A robot's upper arm swings between two cheeks. This part is the pivot on the side away from the motor, and all cables for the arm pass through it, so the hole should be as large as possible.

Take the arm's hub face as datum, outward positive. The hub has an 88 mm bore on the axis, with a 0.4 mm chamfer at its mouth, and six M4 threads on a 96 mm circle. The cheek's inner face is at 1 mm. A ball bearing, 105 x 130 x 13, sits in the cheek from 1.5 to 14.5 mm; its inner ring turns with the arm. A flat retaining ring with the same six holes closes the outer side. When the base drives at full torque the bearing sees 2.5 kN radially. The space is dry and covered. Yearly need: 1,500.

Everything here is round and on one axis, so I turn it from 6061-T6 and then drill six holes. Journal and pilot are cut true to each other.

The journal is 105.01 mm across and 13 mm long, the bearing's own width, so the retaining ring keeps the inner ring at its shoulder. That shoulder is 111 mm across and 1.5 mm thick: it sets the bearing's place and touches only the inner ring. A pilot of 87.97 mm, 3 mm long, enters the hub and carries the radial load. Chamfers leave 2.2 mm of contact, at 2,500 / (88 × 2.2) = 13 MPa, so the M4 screws needn't take it in shear.

The bore is 83 mm. It leaves 2.5 mm of wall at the pilot, which the hub's bore surrounds, and 11 mm at the journal, where the 4.5 mm screw holes still have 2.25 mm of metal outside them.

CAD program (CadQuery, mm):

```python
"""Shoulder trunnion. Its axis is y; the hub's face lies at y = -64, and outward is -y."""

import math
import cadquery as cq

LEAD_IN = 0.4
CLEAR = {2: 2.4, 2.5: 2.9, 3: 3.4, 4: 4.5, 5: 5.5, 6: 6.6, 8: 9, 10: 11}
SLIP = 0.03
TIGHT = 0.01
CHEEK_IN = 65
HUB_HALF = 64
BEARINGS = {"17008": (170, 186, 8, 230), "6821": (105, 130, 13, 340), "6812": (60, 78, 10, 105), "6809": (45, 58, 7, 40), "6901": (12, 24, 6, 11), "698": (8, 19, 6, 7)}
TRUNNION_PILOT = 88
TRUNNION_BORE = 83
BEARING_2_Y = -CHEEK_IN - 0.5
RETAINER_Y = BEARING_2_Y - BEARINGS["6821"][2]


def turned(outside, inside=()):
    """The half section of a turned piece from (diameter, from, to) steps in rising order, with its outer corners broken."""
    points = [(d / 2, z) for d, *ends in outside for z in ends]
    points += [(d / 2, z) for d, *ends in inside for z in ends][::-1] or [(0, points[-1][1]), (0, points[0][1])]
    outline = []
    for a, p, b in zip(points[-1:] + points, points, points[1:] + points[:1]):
        proud = (p[0] - a[0]) * (b[1] - p[1]) > (p[1] - a[1]) * (b[0] - p[0])
        if proud and p[0] and min(math.dist(a, p), math.dist(p, b)) > 2 * LEAD_IN:
            outline += [tuple(u + (v - u) * LEAD_IN / math.dist(p, q) for u, v in zip(p, q)) for q in (a, b)]
        else:
            outline.append(p)
    return outline


TRUNNION_2_OUTLINE = turned([(BEARINGS["6821"][0] + TIGHT, RETAINER_Y, BEARING_2_Y), (111, BEARING_2_Y, -HUB_HALF), (TRUNNION_PILOT - SLIP, -HUB_HALF, 3 - HUB_HALF)],
                            [(TRUNNION_BORE, RETAINER_Y, 3 - HUB_HALF)])

result = (
    cq.Workplane("XY")
    .polyline(TRUNNION_2_OUTLINE)
    .close()
    .revolve(360, (0, 0, 0), (0, 1, 0))
    .copyWorkplane(cq.Workplane("XZ", origin=(0, RETAINER_Y, 0)))
    .polarArray(96 / 2, 0, 360, 6)
    .hole(CLEAR[4], -HUB_HALF - RETAINER_Y)
)
```
